A washable filter cassette of 3.75 kg slides into an air disinfector from the rear, on two feet. This piece carries the left one. Datum: middle of the deck's top face, x right, y rear, z up, in mm.

- The foot is a strip 1 thick, out to x = −108.9 from the case's wall at −101.4, and from y = −76 to 86, with an upturned nose in front.
- When home, its underside is at z = 15.5 at y = 0 and falls by 2.5° toward the rear.
- The case's corners reach x = −102.6 and must pass.
- A cassette set down on the deck holds the front of its foot 7.4 up; pushing must lift it on to its track.
- The deck has 3.1 holes at (−119, ±35).
- Cassette and seal press down with 100 N on both feet together. Drawn out by 100, the cassette must not tip.
- Dry indoor air; 3,000 a year.

The foot needs a floor, a side and a roof, so the guide is a channel 132 mm long that rises by 2.5° toward the front. It is one piece of 1 mm galvanised steel, blanked flat and then formed, with the burr outside the channel.

- The channel is 3 mm high for the 1 mm foot. Its lip holds the foot down when the cassette hangs out.
- Its edge at x = −103.9 clears the case's corners by 1.3 mm and leaves 5 mm of the foot on the rail.
- At the rear, a 14 mm ramp drops at 25° to about 6 mm above the deck, under the foot's 7.4. The lip flares upward.
- The web runs down into two legs 20 mm wide, with feet for a rivet each. The rail is cut away beside them.

With the cassette home, each leg carries 25 N at a lever of 4.8 mm: 120 N mm over 20 × 1² / 6 is 36 MPa, which is low for this steel.

The weak spot is the slit beside the rear leg, where only the lip and the top of the web are left. With a flat lip their section modulus is about 1.6 mm³. Drawn out by 100, the cassette bears on the rail's rear end with about 30 N a side, 22 mm behind that slit: 660 N mm over 1.6 is about 410 MPa, above this steel's yield of some 250, so the rail's end would take a set. The lip's free edge at x = −103.9 is therefore turned up, 6 mm high over all, from y = −66 to 60. Edge, lip and web then form a Z, which bends askew, with an effective modulus of about 6 mm³: 660 over 6 is 110 MPa, under half the yield. The edge rises on the lip's side of x = −103.9, so the 1.3 mm to the case's corners stays as it is. Behind it a notch in the lip, 4 mm long and 2 mm deep, lets the bend end clear of the flare.

CAD program (build123d, mm):

```python
"""Left cassette guide."""

import math
from build123d import *

RING_Z = 712
DECK_T = 2
LIGHT_T = 1
DECK_Z = 440
RELIEF = 2
RIVET_HOLE = 3.1
CARBON_SIZE = (204, 214, 30)
SEAL_T = 6
SEAL_SQUEEZE = 1.5
CARBON_Z = RING_Z - DECK_T - SEAL_T + SEAL_SQUEEZE - CARBON_SIZE[2]
CASE_H = 216
SIDE_T = 1
PLATE_T = 0.8
GASKET_T = 8
GASKET_SQUEEZE = 2
GASKET_Z = CARBON_Z - LIGHT_T - GASKET_T
CASSETTE_Z = GASKET_Z + GASKET_SQUEEZE - SIDE_T - CASE_H
INCLINE, TRACK_Z = 2.5, 4  # the cassette climbs its guides, and meets the gasket only in the last 46 of its way
TRACK = Pos(0, 0, TRACK_Z) * Rot(-INCLINE, 0, 0)  # the underside of its feet
CHANNELS = 7
CHANNEL_W = 28
PITCH = CHANNEL_W + PLATE_T
CASE_X = (CHANNELS * PITCH - PLATE_T) / 2 + SIDE_T  # outside of the sides
CASE_FOOT = 7.5
GUIDE_L, GUIDE_RIVET_X, RIVET_Y, FLARE_L, FLARE_ANGLE = 132, 119, 35, 8, 25
GUIDE_GAP, GUIDE_PLAY, GUIDE_LEG_W, RAMP_L = 3, 0.8, 20, 14
BRIM_H, BRIM_END = 6, 60  # the lip's upturned edge stiffens the channel where the rail is cut away
HANGING = (Align.CENTER, Align.CENTER, Align.MAX)


def polar(radius, angle):
    return radius * math.cos(math.radians(angle)), radius * math.sin(math.radians(angle))


def outline(points, plane=Plane.XY):
    """A closed sketch through (x, y) or (x, y, corner radius)."""
    with BuildSketch(plane) as sketch:
        Polygon(*[p[:2] for p in points], align=None)
        for x, y, radius in (p for p in points if len(p) > 2):
            fillet(sketch.vertices().sort_by_distance((x, y, 0))[0], radius)
    return sketch.sketch


def folded(points, thickness, plane=Plane.XZ, radius=None):
    """Section of a bent sheet: one face runs through the points and the metal lies on its left."""
    radius = radius or thickness
    ways = [(Vector(b) - Vector(a)).normalized() for a, b in zip(points, points[1:])]
    near, far = [], []
    for point, before, after in zip(points, ways[:1] + ways, ways + ways[-1:]):
        across = Vector(-before.Y - after.Y, before.X + after.X) * thickness / (1 + before.dot(after))
        turn = before.cross(after).Z
        radii = [[], []] if abs(turn) < 1e-6 else [[radius + thickness], [radius]][:: 1 if turn > 0 else -1]
        near.append((*point, *radii[0]))
        far.append((point[0] + across.X, point[1] + across.Y, *radii[1]))
    return outline(near + far[::-1], plane)


def make_cassette_guide():
    """A rising channel on two legs. Its ramp picks the cassette's foot up from the deck, its rail carries it, and its lip keeps it from tipping."""
    edge, web, knee = CASE_X + 2.5, CASE_X + CASE_FOOT + GUIDE_PLAY + LIGHT_T, GUIDE_L / 2 + 2
    track, legs = Pos(0, 0, CASSETTE_Z - DECK_Z) * TRACK, (-RIVET_Y, RIVET_Y)
    with BuildPart() as channel:
        extrude(folded([(edge, GUIDE_GAP + BRIM_H), (edge, GUIDE_GAP), (web, GUIDE_GAP), (web, 0), (edge, 0)], LIGHT_T), GUIDE_L / 2, both=True)
        with Locations((edge, BRIM_END, GUIDE_GAP / 2)):  # the brim and its bend end short of the lip's flare
            Box(4 * LIGHT_T, GUIDE_L, 2 * BRIM_H, align=(Align.CENTER, Align.MIN, Align.MIN), mode=Mode.SUBTRACT)
        for z, length, angle in ((GUIDE_GAP, FLARE_L, FLARE_ANGLE), (-LIGHT_T, RAMP_L, -FLARE_ANGLE)):
            run, rise = polar(length, angle)
            extrude(folded([(knee - 4, z), (knee, z), (knee + run, z + rise)], LIGHT_T, Plane.YZ.offset(edge)), web - edge - 2, dir=(1, 0, 0))
            flare = Plane(origin=(edge, knee, z)).rotated((angle, 0, 0))
            extrude(outline([(0, 2), (2.5, length), (0, length)], flare), LIGHT_T, dir=flare.z_dir, mode=Mode.SUBTRACT)
        with Locations(*[(web, y, GUIDE_GAP / 2) for y in legs]):
            Box(3 * CASE_FOOT, GUIDE_LEG_W + 2 * RELIEF, 2 * GUIDE_GAP, align=HANGING, mode=Mode.SUBTRACT)
    with BuildPart() as guide:
        for y in legs:
            extrude(folded([(web, 30), (web, 0), (GUIDE_RIVET_X + 6, 0)], LIGHT_T, Plane.XZ.offset(-y)), GUIDE_LEG_W / 2, both=True)
        split(bisect_by=Plane(track).offset(GUIDE_GAP / 2), keep=Keep.BOTTOM)
        with Locations(*[(GUIDE_RIVET_X, y) for y in legs]):
            Hole(RIVET_HOLE / 2)
        add(track * channel.part)
    return guide.part


piece = make_cassette_guide()

with BuildPart() as mirrored:
    add(piece)
    mirror(about=Plane.YZ, mode=Mode.REPLACE)

result = mirrored.part
```
